Each cutting blade of a robotic mower swings freely on one pivot under a spinning disc. Design that pivot. Heights count up from the blade's underside.

- Blade: 0.6 mm thick, with a 5.8 mm hole. It must turn freely and never be clamped.
- Disc: underside at 1.2 mm, with an M4 brass thread 6 mm long from there upward, outside diameter 5.6 mm. The hole is open to 8 mm above the disc's underside.
- The pivot circle has a radius of 68 mm and turns at 3,100 rpm; a blade pulls outward with 19 N.
- Owners change blades from below with a common hand key.
- Grass, stones and wet soil pass under it, so little should hang down.
- 60,000 a year.

An ordinary M4 screw would clamp the blade, so this one has a plain shoulder, 5.5 mm thick and 1.2 mm long. The shoulder seats on the brass and leaves the 0.6 mm blade as much again to move, with 0.3 mm of play in its hole.

The blade's 19 N acts 0.9 mm below that seat and 2.1 mm below the first thread. Even if the seat gave no support, the 3.1 mm relief between them would bend by only about 14 MPa. Stones are the real load, and tough 304 stainless bends before it breaks and doesn't rust in wet grass.

At 60,000 a year, heading with a rolled thread wastes almost no metal. The relief, 1.2 mm long, lets the thread end before the shoulder, so that it seats fully. It is narrower than the 3.5 mm blank that an M4 thread is rolled from, so heading can't form it, and it is turned in before the thread is rolled.

The 9 mm head holds the blade up well outside its hole. It is 3 mm high and coned, to let grass slide past. A 2.5 mm hex socket, 2 mm deep, takes the key.

A tight seat alone wouldn't keep the screw from shaking loose and letting a blade fly. So a nylon locking patch is fused onto the rolled thread, from 3.5 to 6.5 mm up. There the brass, which ends at 7.2 mm, covers all of it, and the bare threads above it start the screw by hand. New blades need new screws, as the patch wears.

The model, in build123d:

```python
"""Blade screw."""

import math
from build123d import *

CUT_HEIGHT = 40  # from the ground to the blade's underside; the mower can be set from 20 to 60
DISC_Z = CUT_HEIGHT + 1.2


def polar(r, degrees):
    return r * math.cos(math.radians(degrees)), r * math.sin(math.radians(degrees))


def oblong(length, width, r, x=0, y=0):
    return [(x + i * length / 2, y + j * width / 2, r) for i, j in ((1, 1), (-1, 1), (-1, -1), (1, -1))]


def outline(corners, z=0, inset=0, plane=Plane.XY):
    """A sketch from corners (x, y) or (x, y, radius), drawn in by inset, at height z over the plane."""
    points = [Vector(c[0], c[1], z) for c in corners]
    hand = math.copysign(1, sum(a.cross(b).Z for a, b in zip(points, points[1:] + points[:1])))
    turns = []
    for k, corner in enumerate(corners):
        come, go = (points[k] - points[k - 1]).normalized(), (points[(k + 1) % len(points)] - points[k]).normalized()
        at = points[k] + Vector(-(come + go).Y, (come + go).X) * (hand * inset / (1 + come.dot(go)))
        bend = math.atan2(come.cross(go).Z, come.dot(go))
        if len(corner) > 2 and corner[2]:
            r = max(corner[2] - inset * math.copysign(1, bend * hand), 0.3)
            leg = r * math.tan(abs(bend) / 2)
            turns.append([at - come * leg, at + (go - come).normalized() * (r / math.cos(bend / 2) - r), at + go * leg])
        else:
            turns.append([at])
    edges = []
    for turn, following in zip(turns, turns[1:] + turns[:1]):
        edges += [Edge.make_three_point_arc(*turn)] if len(turn) > 1 else []
        edges += [Edge.make_line(turn[-1], following[0])] if (turn[-1] - following[0]).length > 1e-6 else []
    return plane * Face(Wire(edges))


def profile(corners):
    """A half section (r, z) to revolve about z."""
    return outline(corners, plane=Plane.XZ)


def hexagon(flats):
    return [polar(flats / math.sqrt(3), a) for a in range(0, 360, 60)]


SHOULDER = DISC_Z - CUT_HEIGHT
RELIEF_D, RELIEF_L = 3.1, 1.2
BLADE_SCREW = [(0, -3), (3.5, -3), (4.5, -1.8), (4.5, 0), (2.75, 0), (2.75, SHOULDER), (2, SHOULDER), (2, SHOULDER + 6.6), (1.6, SHOULDER + 7), (0, SHOULDER + 7)]

with BuildPart() as screw:
    revolve(profile(BLADE_SCREW), Axis.Z)  # the M4 thread is drawn plain; it gets a nylon locking patch from z = 3.5 to 6.5
    revolve(profile(oblong(2, RELIEF_L, 0, RELIEF_D / 2 + 1, SHOULDER + RELIEF_L / 2)), Axis.Z, mode=Mode.SUBTRACT)
    extrude(outline(hexagon(2.5), -3), 2, dir=(0, 0, 1), mode=Mode.SUBTRACT)

result = screw.part
```
